A small light under each arm of a quadcopter shines down through a round-ended slot, 5 × 2.4 mm, in a 1.1 mm wall. Please design the window that closes it.

Take the wall's inner face as z = 0, with z pointing inward. The window goes in from the inside and must not fall out. The outside should be flush, so that nothing catches in a bag. Inside, the room is 4.6 mm wide and 9 mm long about the slot's middle. A lamp board lies at z 2.1, and its LED needs 1 mm below the board.

It sees daylight, dust and an occasional fingernail, but no real load. Each aircraft has four, so we need 120,000 a year.

The window has to pass light and take a knock, so I mould it in clear polycarbonate in a polished tool.

It is a stepped plug. The lower part, 4.9 × 2.3 mm, fills the slot with 0.05 mm of play a side and is 1.1 mm deep, so it ends flush with the outside. A 0.3 mm chamfer there leads it in.

The flange is 6.6 × 4.0 mm and overlaps the slot by 0.8 mm all round. It can't fall through, and the ring gives the glue a face away from the light's path. It fits the 4.6 mm room. At 1 mm thick it leaves 1.1 mm under the board, enough for the LED.

CAD program (build123d, mm):

```python
"""Lamp window. z = 0 is the face that is glued."""

from build123d import *

WALL = 1.1  # shell wall
PLAY = 0.1  # between plug and slot in all, half of it a side
LEAD_IN = 0.3
COVER_T = WALL
LAMP_WINDOW = (5, 2.4)

with BuildPart() as window:
    with BuildSketch():
        SlotOverall(LAMP_WINDOW[0] + 1.6, LAMP_WINDOW[1] + 1.6)
    extrude(amount=1)
    with BuildSketch():
        SlotOverall(LAMP_WINDOW[0] - PLAY, LAMP_WINDOW[1] - PLAY)
    extrude(amount=-COVER_T)
    chamfer(window.edges().group_by(Axis.Z)[0], LEAD_IN)

result = window.part
```
